- Turns with a blower shaft at up to 2000 rpm. It must throttle air at up to 98 kPa and give an oil seal's lip a running surface.
- Datum: the rotor's end face, z outward.
- Shaft journal 40.01. A fillet of the shaft reaches 0.5 past the rotor's face.
- It fills the space from the rotor, bore 45, to a ball bearing's inner ring at z = 57.6, and passes on the clamping force.
- Surrounding plate: bore 54.3 up to z = 25; then a vented space, 62 wide, up to z = 40.
- Lip seal for a 50 mm shaft at z = 40 to 48, pressed in from outside after the sleeve is in place.
- The sleeve enters the plate's bore together with the shaft, and must come off again for service.
- Need: 800 a year.

A lip running at 5.2 m/s wears soft steel, so the sleeve is turned from 100Cr6 tube, hardened and ground.

The first 25 mm is 54 mm in diameter, which leaves 0.15 radial clearance in the plate. Four grooves, 3 wide and 2.5 deep, make it a labyrinth, and a puller can grip them later. Their round bottoms suit hardening.

A ramp then leads down to the 50 mm land for the lip. Being smaller than the 54.3 bore, the land passes through it untouched during assembly. The outer end tapers to 46.4 over 4 mm, so the seal's lip slides on without being cut.

The bore is 39.98 mm and shrinks onto the journal. A 3 mm chamfer at the rotor end clears the shaft's fillet and still leaves a ring of contact on the rotor, from 46 to 54 mm. The length is 57.6.

CAD program (CadQuery, mm):

```python
"""Sleeve. The land passes the throttle untouched, and a puller grips the labyrinth's grooves."""

import cadquery as cq

GEAR_END_GAP = 0.15
CASING_L = 240
PLATE_H = 80
THROTTLE_H = 25
SEAL = (50, 72, 8)
BEARING_D = 40
BALL_B = 30.2
CARRIER_T = 7
PROUD = 0.15  # the outer rings stand out of their carriers, so that the retainers clamp them
SHIM_T = 0.5
LABYRINTH_D, LABYRINTH_GROOVES, LABYRINTH_W, LABYRINTH_ROOT = 54, 4, 3, 49
LABYRINTH_AT = [THROTTLE_H * (k + 1) / (LABYRINTH_GROOVES + 1) for k in range(LABYRINTH_GROOVES)]
SLEEVE_BORE, SLEEVE_CHAMFER = BEARING_D - 0.02, 3  # shrunk on the journals; the chamfer clears the shaft's fillet
SLEEVE_LEAD_D, SLEEVE_LEAD_L = 46.4, 4  # DIN 3760 lead-in for the lip
FACE_X = CASING_L / 2
ROTOR_FROM = -FACE_X + GEAR_END_GAP
ROLLER_X = FACE_X + PLATE_H + CARRIER_T + PROUD  # where the bearings end
BALL_X = ROLLER_X + SHIM_T
SLEEVE_L = BALL_X - BALL_B + ROTOR_FROM


def turned(*corners):
    """A section of (radius, height) corners, revolved about z."""
    return cq.Workplane("XZ").polyline(corners).close().revolve(360, (0, 0), (0, 1))


def land(length):
    """Corners of the lead-in at the outer end of a lip's land."""
    return [(SEAL[0] / 2, length - SLEEVE_LEAD_L), (SLEEVE_LEAD_D / 2, length)]


RAMP = [(LABYRINTH_D / 2, THROTTLE_H), (SEAL[0] / 2, THROTTLE_H + SLEEVE_LEAD_L)]
length = SLEEVE_L

bore = SLEEVE_BORE / 2
grooves = (
    cq.Workplane("XZ")
    .pushPoints([(LABYRINTH_D / 2, z) for z in LABYRINTH_AT])
    .slot2D(LABYRINTH_D - LABYRINTH_ROOT, LABYRINTH_W)
    .revolve(360, (0, 0), (0, 1))
)
sleeve = turned(
    (bore, SLEEVE_CHAMFER), (bore + SLEEVE_CHAMFER, 0), (LABYRINTH_D / 2, 0), *RAMP, *land(length), (bore, length)
).cut(grooves)

result = sleeve
```
